Eight posts hold apart the two chassis plates of a small indoor robot, which makes 1,600 posts a year. The lower plate's top is at 92.76 mm above the floor and the upper plate's underside at 268.15 mm. The lower plate is 4.76 mm thick with 6.6 mm holes, the upper one 6.35 mm with countersinks for M6, and M6 × 16 screws enter from both outer sides. When a sprung drive unit climbs a sill it pushes the upper plate up with 570 N, shared by the four posts at that end. A hard stop pushes the plate sideways with about 130 N, shared by all eight. The place is dry and indoors.

The plates set the length: 268.15 - 92.76 = 175.39 mm. Each post sees about 570 / 4 = 143 N of pull and 130 / 8 = 16 N sideways, which is next to nothing for a metal bar. What matters is that the plates stay parallel and the posts don't rock on them.

So I take 19 mm round bar in 6061 aluminium and face both ends square in the lathe. After a 0.5 mm chamfer an 18 mm face bears on each plate. Both ends are tapped M6, 14 mm deep, with the tap drill running on beyond. The lower screw reaches 11.2 mm in and the upper one 9.7 mm, at least 1.6 diameters of thread, which suits aluminium. Both ends are alike, so a post can't be fitted upside down. It stays uncoated.

The part in FreeCAD (millimetres):

```python
"""Chassis post. z = 0 is its lower end, which stands on the lower plate, 92.76 above the floor."""

import math
import FreeCAD as App
import Part
from FreeCAD import Vector

PLATE_T = 4.76
SLAB_T = 6.35
BAND_T = 2.5
PITCH = {3: 0.5, 4: 0.7, 5: 0.8, 6: 1, 8: 1.25, 12: 1.75}
WAIST_Z = 277
MAIN_Z = 88
MAIN_TOP, UPPER_TOP = MAIN_Z + PLATE_T, WAIST_Z - BAND_T
UPPER_Z = UPPER_TOP - SLAB_T
POST_D = 19
POST_L = UPPER_Z - MAIN_TOP


def tan(degrees):
    return math.tan(math.radians(degrees))


def turned(outside):
    """The half section of a turned piece from its outside, as (diameter, z) with z rising."""
    points = [Vector(d / 2, 0, z) for d, z in [(0, outside[0][1]), *outside, (0, outside[-1][1])]]
    return Part.Face(Part.makePolygon(points + points[:1]))


def tapped(shape, d, z, depth):
    """Blind threads from z, depth along the z axis (negative: against it), with the tap drill's run-on and point."""
    way, core = math.copysign(1, depth), round(d - PITCH[d], 1)
    floor = z + depth + way * 3 * PITCH[d]
    start, along = Vector(0, 0, z), Vector(0, 0, way)
    thread = Part.makeCylinder(d / 2, abs(depth), start, along)
    drill = Part.makeCylinder(core / 2, abs(floor - z), start, along)
    point = Part.makeCone(core / 2, 0, core / 2 / tan(59), Vector(0, 0, floor), along)
    return shape.cut(thread).cut(drill).cut(point)


POST = [(POST_D - 1, 0), (POST_D, 0.5), (POST_D, POST_L - 0.5), (POST_D - 1, POST_L)]
POST_THREAD = 14
profile = POST

part = turned(profile).revolve(Vector(0, 0, 0), Vector(0, 0, 1), 360)
part = tapped(part, 6, 0, POST_THREAD)
part = tapped(part, 6, profile[-1][1], -POST_THREAD)

result = part.removeSplitter()
Part.show(result)
```
